- Holds a gas cutting torch beside a tilting joint, so that it can be set from upright to 45° either way.
- Datum: the tilt axis, measured from the centre of the upright tube that carries the joint.
- Tilt pin: 15.96 mm, ends at 38.5 mm, locked to this part by a 4 mm cross pin at 32 mm.
- Joint's face: 28 mm across, at 17 mm. It has an arc slot of 11 mm radius, centred straight above the tilt axis, for a 3 mm dowel fixed in this part, and a single index mark on its rim, level with the axis on the operator's side, away from the shield.
- Torch: a 29.96 mm round barrel crossing the tilt axis at 70 mm. It must slide, then lock by hand with an M6 wing screw.
- Wound fully in, the part stops against a flat shield 19.5 mm from the torch's axis.
- The operator must read the angle in 15° steps.
- Load: 25 N down at the torch; heat and spatter from below.
- 3,000 a year.

A round arm and a split ring do the job, cast as one in A380. Three slides core the pin's bore and both ends of the torch's bore, and boring brings them to size.

The arm's face stands at 17.1 mm, 0.1 mm clear of the joint. The pin's bore is 22 mm deep, so the pin doesn't bottom, and the cross pin makes arm and pin turn as one. The load's moment at that face is only 25 × 0.053 = 1.3 N m.

The ring is 39 mm outside and 30 mm inside. That gives a 4.5 mm wall, and its flank meets the shield exactly at 19.5 mm. It is 26 mm long, to hold the barrel square. A 2 mm slit and an ear 25 mm out from the torch's axis let the wing screw close it.

The 3 mm dowel hole lies 11 mm from the tilt axis, to run in the joint's slot. Seven notches round the arm's rim, 15° apart, read against the index mark.

CAD program (CadQuery, mm):

```python
"""Torch holder."""

import math
import cadquery as cq

TILT_RANGE = (-45, 45)
SLIT = 2
TILT_PIN_D = 16
KNUCKLE_D = 28
KNUCKLE_HALF = 17
TILT_STOP_R, TILT_STOP_D, TILT_CROSS_PIN = 11, 3, 32
TORCH_REACH = 70
TORCH_D = 30
RING_HALF, RING_EAR, WING_SEAT = 13, 25, 9


def tan(degrees):
    return math.tan(math.radians(degrees))


ARM_FACE = KNUCKLE_HALF + 0.1
RING_D = TORCH_D + 9
ear = TORCH_REACH + RING_EAR

# Arm, turned about x
arm_profile = (
    cq.Sketch()
    .polygon([
        (ARM_FACE, 0), (ARM_FACE, KNUCKLE_D / 2), (27, KNUCKLE_D / 2), (29, 12.5),
        (TORCH_REACH - 10, 12), (TORCH_REACH - 10, 0), (ARM_FACE, 0),
    ])
    .vertices(cq.selectors.BoxSelector((26, 12, -1), (30, 15, 1)))
    .fillet(1)
)
arm = cq.Workplane("XY").placeSketch(arm_profile).revolve(360, (0, 0, 0), (1, 0, 0))

ring = (
    cq.Workplane("XY", origin=(TORCH_REACH, 0, -RING_HALF))
    .circle(RING_D / 2)
    .extrude(2 * RING_HALF)
)

# Clamp ear, drafted to both sides of the parting at y = 0
ear_profile = cq.Sketch().rect(18.5, 16).vertices(">X").fillet(7)
clamp_ear = (
    cq.Workplane("XZ", origin=(ear - 1.75, 0, 0))
    .placeSketch(ear_profile)
    .extrude(WING_SEAT, taper=1.5)
    .faces("<Y").edges().fillet(1)
    .mirror("XZ", union=True)
)

# Tilt pin bore, with the tapered cored hole behind it
core_r = (TILT_PIN_D - 0.6) / 2
pin_bore = (
    cq.Workplane("XY", origin=(ARM_FACE, 0, 0))
    .polyline([
        (0, 0), (0, 8.5), (0.5, TILT_PIN_D / 2), (22, TILT_PIN_D / 2),
        (22, core_r - 22 * tan(1)), (32, core_r - 32 * tan(1)), (32, 0),
    ])
    .close()
    .revolve(360, (0, 0, 0), (1, 0, 0))
)

# Tilt stop hole, with its drill point
stop_hole = (
    cq.Workplane("XZ", origin=(ARM_FACE, 0, TILT_STOP_R))
    .polyline([
        (0, 0), (0, TILT_STOP_D / 2), (9.5, TILT_STOP_D / 2),
        (9.5 + TILT_STOP_D / 2 / tan(59), 0),
    ])
    .close()
    .revolve(360, (0, 0, 0), (1, 0, 0))
)

cross_pin_hole = (
    cq.Workplane("XZ", origin=(TILT_CROSS_PIN, 0, 0)).circle(2).extrude(14, both=True)
)

torch_bore = (
    cq.Workplane("XY", origin=(TORCH_REACH, 0, 0))
    .circle(TORCH_D / 2)
    .extrude(RING_HALF + 1, both=True)
)

# Clamp screw: clearance on the -y side, M6 thread on the +y side
screw_clearance = cq.Workplane("XZ", origin=(ear, 0, 0)).circle(3.3).extrude(WING_SEAT + 1)
screw_thread = cq.Workplane("XZ", origin=(ear, 0, 0)).circle(3).extrude(-(WING_SEAT + 2))

# Marks of the bevel scale, on the side that faces the operator
tick_r = KNUCKLE_D / 2 + 0.1
bevel_scale = (
    cq.Workplane("YZ", origin=(ARM_FACE, 0, 0))
    .pushPoints([
        (-tick_r * math.cos(math.radians(a)), tick_r * math.sin(math.radians(a)))
        for a in range(TILT_RANGE[0], TILT_RANGE[1] + 1, 15)
    ])
    .circle(0.5)
    .extrude(2.5)
)

slit = cq.Workplane("XY", origin=(TORCH_REACH, 0, 0)).box(
    RING_EAR + 9, SLIT, 2 * RING_HALF, centered=(False, True, True)
)

result = (
    arm.union(ring)
    .union(clamp_ear)
    .cut(pin_bore)
    .cut(stop_hole)
    .cut(torch_bore)
    .cut(cross_pin_hole)
    .cut(screw_clearance)
    .cut(screw_thread)
    .cut(bevel_scale)
    .cut(slit)
)
```
